- Wheel body between a metal hub and a rubber tyre, on the front axle of a robotic mower; 6,000 a year.
- Datum: the hub's outer end, on the axis; distances run inboard.
- Hub, which the disc must grip: 16 mm long, 20 mm across to 4.5 mm, then 23 mm. Six lobes, 5 mm wide, reach 13.5 mm radius from 4.5 to 12.5 mm.
- A 20 mm washer and an M10 screw clamp the hub's outer end; a pulley bears on its inner end. Both may touch only metal.
- Tyre: stretched on to a 134 mm seat, stepping to 136 mm outside 2.5 mm. It spans −3 to 21.5 mm. Its bore has nine grooves, 4.2 mm wide and 0.9 mm deep, each ending outboard in a pocket 16.2 mm wide and 2.1 mm deep from the seat, from 2.5 to −0.2 mm.
- Belt cover: face at 23.2 mm.
- Torque 6 N·m; 39 N radially and sideways at 80 mm radius.
- Wet grass, stones.

Moulding the disc round its hub saves a joint, and glass-filled nylon takes the knocks. The six lobes carry the torque: 6 N·m at 12.5 mm mean radius is 80 N each, on 2 x 8 mm, or 5 MPa.

The plastic round the hub is 32 mm across. It stops 1 mm short of the hub's inner end, and a 30 mm recess outside lies level with the outer end, so that pulley and washer clamp metal only.

A wall of 3 to 3.5 mm runs out from there through a shallow dish to the rim. Six ribs, 2 to 2.3 mm thick at the wall and 1.8 mm at their free edge, stand behind it against side loads.

Nine keys on the rim fit the tyre's grooves. At 67 mm radius they share 90 N, 10 N each. The bead at the outer end of each key stands 2 mm above the seat and keeps the stretched tyre from walking off. A ring of 24 holes of 3.2 mm lies near the rim.

CAD program (CadQuery, mm):

```python
"""Front disc. z counts outward from the mower's middle plane; the brief's datum, the hub's outer end, is at z = 146.5."""

import math
import cadquery as cq

WHEEL_FACE = 150
WHEEL_WALL = 3.5
RIM_R = 67  # the tyre's seat
RIM_FLANGE_R = 68
RIM_HOLE_R, RIM_HOLE_D, RIM_HOLES, RIM_HOLE_TURN = 60.3, 3.2, 24, 3
DISH_R, DISH_FLOOR_R, DISH_FLOOR = 55, 51, 141
HUB_BOSS_R, HUB_BOSS_ROOT, HUB_BOSS_FACE = 27.5, 144.5, 148
HUB_RECESS_R, HUB_RECESS = 15, 146.5
HUB_FLANGE_D = 48
HUB_FLANGE_FACE = 145
INSERT_D, INSERT_END_D, INSERT_BOSS_D = 23, 20, 32  # the metal hub in a front disc
INSERT_LOBES, INSERT_LOBE_R, INSERT_LOBE_W, INSERT_LOBE = 6, 13.5, 5, (134, 142)
WHEEL_RIBS, RIM_KEYS = 6, 9
TYRE_IN = 125
RIM_BEAD_R, RIM_BEAD_W, RIM_BEAD = 69, 16, (144, 146.5)  # the beads stand in pockets of the tyre
LUG_TURN = 9
PULLEY_START = 107.5
PULLEY_FLANGE_T = 1.5
PULLEY_FACE = 12
PULLEY_HUB_L = 8
PULLEY_END = PULLEY_START + 2 * PULLEY_FLANGE_T + PULLEY_FACE + PULLEY_HUB_L


def lean(height, degrees):
    return height * math.tan(math.radians(degrees))


def tray(xs, ys, corner, z0, z1, draft):
    """A round-cornered solid that has these sizes at z0 and narrows toward z1 by the draft."""
    ends = []
    for z, less in ((z0, 0), (z1, lean(abs(z1 - z0), draft))):
        outline = (
            cq.Sketch()
            .push([(sum(xs) / 2, sum(ys) / 2)])
            .rect(abs(xs[1] - xs[0]) - 2 * less, abs(ys[1] - ys[0]) - 2 * less)
            .reset()
            .vertices()
            .fillet(corner - less)
            .reset()
        )
        ends.append(outline.moved(cq.Location((0, 0, z))))
    return cq.Workplane("XY").placeSketch(*ends).loft(ruled=True)


def turned(*points):
    """A solid of revolution about z from its outline of (radius, z), or (radius, z, fillet)."""
    corners = [p[:2] for p in points]
    outline = cq.Sketch().polygon(corners + corners[:1]).reset()
    for p in points:
        if len(p) > 2:
            nearest = cq.selectors.NearestToPointSelector((p[0], p[1], 0))
            outline = outline.vertices(nearest).fillet(p[2]).reset()
    return cq.Workplane("XZ").placeSketch(outline).revolve(360, (0, 0, 0), (0, 1, 0))


def around(solid, count, start=0):
    """Copies of a solid, evenly turned about z."""
    shape = solid.val()
    return (
        cq.Workplane("XY")
        .polarArray(0, start, 360, count)
        .eachpoint(lambda loc: shape.moved(loc))
        .combine()
    )


def rim_keys():
    """Ribs on the rim that drive the tyre, each under a bead that keeps it on"""
    w = RIM_BEAD_W / 2
    key = tray((RIM_R - 1.5, RIM_FLANGE_R - 0.2), (-2, 2), 0.6, RIM_BEAD[0], TYRE_IN, 0.6)
    bead = tray((RIM_R - 2, RIM_BEAD_R), (-w, w), 0.6, RIM_BEAD[0], RIM_BEAD[1], 1)
    return around(key.union(bead), RIM_KEYS, LUG_TURN)


def insert_outside():
    (low, high), r, w = INSERT_LOBE, INSERT_D / 2, INSERT_LOBE_W / 2
    core = turned(
        (0, PULLEY_END), (r - 0.1, PULLEY_END), (r, low), (r - 0.2, high),
        (INSERT_END_D / 2 + 0.15, high), (INSERT_END_D / 2, HUB_RECESS), (0, HUB_RECESS),
    )
    lobe = tray((r - 2, INSERT_LOBE_R), (-w, w), 1, low, high, 1.5)
    return core.union(around(lobe, INSERT_LOBES))


t, back = WHEEL_WALL, HUB_FLANGE_FACE
middle = [
    (HUB_RECESS_R + 0.5, HUB_BOSS_FACE), (HUB_RECESS_R, HUB_RECESS), (0, HUB_RECESS),
    (0, PULLEY_END + 1), (INSERT_BOSS_D / 2 - 0.2, PULLEY_END + 1),
    (INSERT_BOSS_D / 2, HUB_RECESS - t), (HUB_RECESS_R + 2.5, back),
]
disc = turned(
    (RIM_R - 0.3, TYRE_IN), (RIM_R, RIM_BEAD[0]), (RIM_FLANGE_R, RIM_BEAD[0]),
    (RIM_FLANGE_R - 0.06, WHEEL_FACE, 0.6), (DISH_R, WHEEL_FACE, 1.5),
    (DISH_FLOOR_R + 1, DISH_FLOOR, 2.5), (40, HUB_BOSS_ROOT - 1, 80),
    (HUB_BOSS_R, HUB_BOSS_ROOT), (HUB_BOSS_R - 0.6, HUB_BOSS_FACE, 1.2), *middle,
    (HUB_FLANGE_D / 2 + 0.05, back), (HUB_FLANGE_D / 2 + 0.15, HUB_BOSS_ROOT - t),
    (40, HUB_BOSS_ROOT - 1 - t), (DISH_FLOOR_R + 3, DISH_FLOOR - t - 0.3, 4),
    (DISH_R + 2, WHEEL_FACE - t, 0.8), (RIM_R - t, WHEEL_FACE - t, 0.8),
    (RIM_R - t + 0.4, TYRE_IN),
)
disc = disc.union(rim_keys())

# ribs
rib = tray((INSERT_LOBE_R, RIM_R - 1), (-1.2, 1.2), 0.8, WHEEL_FACE - 1, PULLEY_END + 2, 1)
ribs = around(rib, WHEEL_RIBS, RIM_HOLE_TURN + 180 / RIM_HOLES).intersect(
    turned(
        (0, PULLEY_END), (RIM_R, PULLEY_END), (RIM_R, WHEEL_FACE - 1.5),
        (DISH_R + 1, WHEEL_FACE - 1.5), (DISH_FLOOR_R + 2, DISH_FLOOR - 1.5),
        (HUB_BOSS_R - 1.5, HUB_BOSS_ROOT - 1.5), (HUB_BOSS_R - 2, back + 0.5), (0, back + 0.5),
    )
)
disc = disc.union(ribs)

rim_holes = (
    cq.Workplane("XY", origin=(0, 0, WHEEL_FACE - t - 0.5))
    .polarArray(RIM_HOLE_R, RIM_HOLE_TURN, 360, RIM_HOLES)
    .circle(RIM_HOLE_D / 2)
    .extrude(t + 0.5)
)
disc = disc.cut(rim_holes).cut(insert_outside())

result = disc
```
